We need the piece that leads air into the impeller of a small centrifugal fan, 300 a year. The fan moves 730 m³/h of prefiltered room air at 2750 rpm.

Datum is the outer face of the scroll's front plate, on the fan's axis. The plate has a 310 mm hole, so that the 300 mm impeller can pass, and four M6 nuts on a radius of 170. The impeller's neck is a turning sleeve of 204 mm bore and 14 long, whose mouth lies 40 behind the datum. Nothing may touch it, but air that slips back through the joint is lost pressure. A 138 mm motor body sits in the middle of the intake. The motor's bracket bolts on over your part, through the same four screws, so the flange is clamped between bracket and plate.

The part has two jobs: close the ring between a 310 hole and a 204 neck, and turn the air inward without a sharp edge. A spun bell mouth does both in one piece of 1.2 mm steel. At 300 a year a mandrel is enough, and no press tool is needed.

The flange is 364 across, so it covers the hole by 27 all round and carries four 6.6 holes for the M6 screws. Air turns in over a radius of about 16.

The throat is 200 outside, which leaves 2 mm to the turning neck. It reaches 46 behind the plate, 6 into the neck, so that leaking air has to double back through a narrow ring. Its bore of 197.6 leaves about 30 mm round the motor. Spinning needs a floor for the tailstock to clamp, so the blank is spun as a cup and the floor is milled out afterwards. The ring is then powder coated.

The part in build123d (millimetres):

```python
"""Inlet ring. A bell mouth that reaches into the shroud; its outer face is z = 0, and the datum, the plate's outer face, is z = -1.2."""

from math import cos, radians, sin
from build123d import *

T = 1.2
T_PLATE = 2
CLEAR = {2.9: 3.2, 3: 3.2, 4: 4.5, 5: 5.5, 6: 6.6}  # ISO 273
SCROLL = 100
BELL_R = 15
INLET_LAP = 6
EYE_R = 102
BLADE_WIDTH = 32
DISC_Z = 14
SHROUD_Z, SHROUD_NECK = DISC_Z + T_PLATE + BLADE_WIDTH, 14
INLET_BOLT_R = 170
INLET_R = 182
INLET_GAP = 2
INLET_Z, INLET_THROAT = SCROLL + T_PLATE + T, EYE_R - INLET_GAP - T
INLET_DEPTH = INLET_Z - SHROUD_Z - SHROUD_NECK + INLET_LAP


def bent(points, t=T, radii=None):
    """Section of a folded sheet. The metal lies left of the line; each inside radius is t, or is taken from radii."""
    line = [Vector(p) for p in points]
    ways = [(b - a).normalized() for a, b in zip(line, line[1:])]
    lefts = [Vector(-w.Y, w.X) for w in ways]
    other = [p + (a + b) * (t / (1 + a.dot(b))) for p, a, b in zip(line, lefts[:1] + lefts, lefts + lefts[-1:])]
    with BuildSketch() as section:
        Polygon(*line, *reversed(other), align=None)
        for k, r in enumerate(radii or [t] * (len(line) - 2), 1):
            inner, outer = (other[k], line[k]) if ways[k - 1].cross(ways[k]).Z > 0 else (line[k], other[k])
            fillet(section.vertices().sort_by_distance(inner)[0], r)
            fillet(section.vertices().sort_by_distance(outer)[0], r + t)
    return section.sketch


def aim(point, way):
    """The place at a point whose z looks that way."""
    return Plane(origin=point, z_dir=way).location


def holes(d, way, points, depth=4):
    with Locations(*(aim(p, way) for p in points)):
        Hole(d / 2, depth)


def ring(radius, count, start=0):
    return [(radius * cos(radians(start + 360 * k / count)), radius * sin(radians(start + 360 * k / count))) for k in range(count)]


Z = Vector(0, 0, 1)


def spun(points, t, radii):
    with BuildPart() as part:
        revolve(Plane.XZ * bent(points, t, radii), Axis.Z)
    return part.part


INLET_BOLTS = ring(INLET_BOLT_R, 4)

with BuildPart() as part:
    add(spun([(INLET_R, 0), (INLET_THROAT, 0), (INLET_THROAT, -INLET_DEPTH)], T, (BELL_R,)))
    holes(CLEAR[6], Z, INLET_BOLTS)

result = part.part
```
